Two battery packs, each 138 × 54 mm and 740 g, lie side by side with a 1 mm gap on the printed floor of a drone's battery bay, and something has to stop them sliding and rattling there. Measured from the bay's centre, strap slots in the floor begin 53.5 mm to either side across the packs, and a six-sided service opening, 77 mm across flats with 8 mm corners and two flats parallel to the packs' long sides, must stay free for a hand. A hard landing presses the packs down with about 70 N, and the lid above leaves no more than 3 mm for this piece; we build 150 drones a year.

The packs need grip and a little give, so this is a sheet of closed-cell foam, which doesn't soak up water. It is cut by laser: the shape is flat, and 150 a year don't call for a die.

The mat is as long as the packs, 138 mm. Across them it is 106 mm, so that its edges stop 0.5 mm short of the strap slots. The corners have a 3 mm radius.

The opening matches the one in the floor. At its narrowest the foam beside it is 14.5 mm wide, and about 9,500 mm² is left under the packs. A hard landing then gives 70 N / 9,500 mm² = 7 kPa, which is light for such foam.

A thickness of 2 mm keeps 1 mm of the height in hand for packs that swell a little.

The model, in CadQuery:

```python
"""Battery mat. Keeps the packs from sliding and rattling."""

import math

import cadquery as cq

ROTORS = 6
BOARD_HATCH_APOTHEM = 38.5  # from the centre of the service opening to its flats
PACK = (138, 54, 47)
MAT_T = 2


def board_hatch():
    return (
        cq.Workplane("XY")
        .polygon(ROTORS, 2 * BOARD_HATCH_APOTHEM / math.cos(math.pi / ROTORS))
        .extrude(MAT_T)
        .edges("|Z")
        .fillet(8)
    )


mat = (
    cq.Workplane("XY")
    .rect(PACK[0], 2 * PACK[1] - 2)
    .extrude(MAT_T)
    .edges("|Z")
    .fillet(3)
    .cut(board_hatch())
)

result = mat
```
